Between a valve's stem and its pull-to-release handle rod sits a hub, 2,000 a year. Heights are from the body's flat; y runs from the stem's axis towards the knob.

- Stem: 9.45 mm square with rounded corners, up to 14 mm. It has a dimple at 9 mm on the side away from the knob, for an M6 set screw.
- Fixed bracket round the hub: 26 mm bore, 2 mm floor, 35 mm high. The hub must keep it from lifting.
- Rod: 9.9 mm, crossing at 25 mm. Its 15.9 x 3 mm collar rests with its front edge at y = -10.3 and must stop after a 5 mm pull.
- Spring behind the collar: 13.2 mm outside, 14 mm long at rest.
- Turning torque 13.6 N m; 120 N sideways on the rod, 100 mm outside the hub.

A round body with holes in two directions: I turn it from 304 bar, cross bore and tap it in one set-up, and broach the square.

The outside is 25.7 mm, free in the 26 mm bracket. The underside stands 0.4 mm above the bracket's floor, close enough to hold it down without rubbing.

The cross bore has three steps, all cut from the collar's side. First 16 mm for the collar, ending in the shoulder that stops the pull at 5 mm. Then 14 mm for the spring, with a floor for it to push on. Last a 10 mm guide, 6.1 mm long, which carries the rod's side load together with the collar.

The socket is 9.5 mm square and 12.5 mm deep. Its 9.6 mm pilot hole runs on into the cross bore, so broaching chips have somewhere to go. About 2 mm of metal remains above the collar bore.

The part in build123d (millimetres):

```python
"""Hub. z = 0 is its underside, 2.4 mm above the body's flat; +y points to the knob."""

from math import sqrt
from build123d import *

EDGE = 0.4
FIT = 0.05
SQUARE = 9.5
BRACKET_BORE_D = 26
BRACKET_H = 35
FOOT_T = 2
LOCK_H = 25
KEY_H = 9
GUIDE_D, COLLAR_BORE_D = 10, 16
COLLAR_D = COLLAR_BORE_D - 2 * FIT
COLLAR_T = 3
PULL = 5
COLLAR_Y = -sqrt(BRACKET_BORE_D**2 - COLLAR_D**2) / 2  # at rest its domed front lies in the bracket's bore
HUB_D, HUB_H = BRACKET_BORE_D - 0.3, FOOT_T + 0.4
HUB_L = BRACKET_H - HUB_H
SOCKET_H, PILOT_D = 12.5, SQUARE + 0.1
SPRING_BORE_D = 14
SPRING_L = 14
SPRING_Y = COLLAR_Y + COLLAR_T
STOP_Y, FLOOR_Y = SPRING_Y + PULL, SPRING_Y + SPRING_L
M6 = 6
UP = (Align.CENTER, Align.CENTER, Align.MIN)

with BuildPart() as hub:
    Cylinder(HUB_D / 2, HUB_L, align=UP)
    chamfer(hub.edges().filter_by(GeomType.CIRCLE), EDGE)
    Cylinder(PILOT_D / 2, LOCK_H - HUB_H, align=UP, mode=Mode.SUBTRACT)
    Box(SQUARE, SQUARE, SOCKET_H, align=UP, mode=Mode.SUBTRACT)
    for d, height, floor in ((GUIDE_D, LOCK_H, HUB_D), (SPRING_BORE_D, LOCK_H, FLOOR_Y),
                             (COLLAR_BORE_D, LOCK_H, STOP_Y), (M6, KEY_H, 0)):
        with Locations(Location((0, floor, height - HUB_H), (90, 0, 0))):
            Cylinder(d / 2, 2 * HUB_D, align=UP, mode=Mode.SUBTRACT)

result = hub.part
```
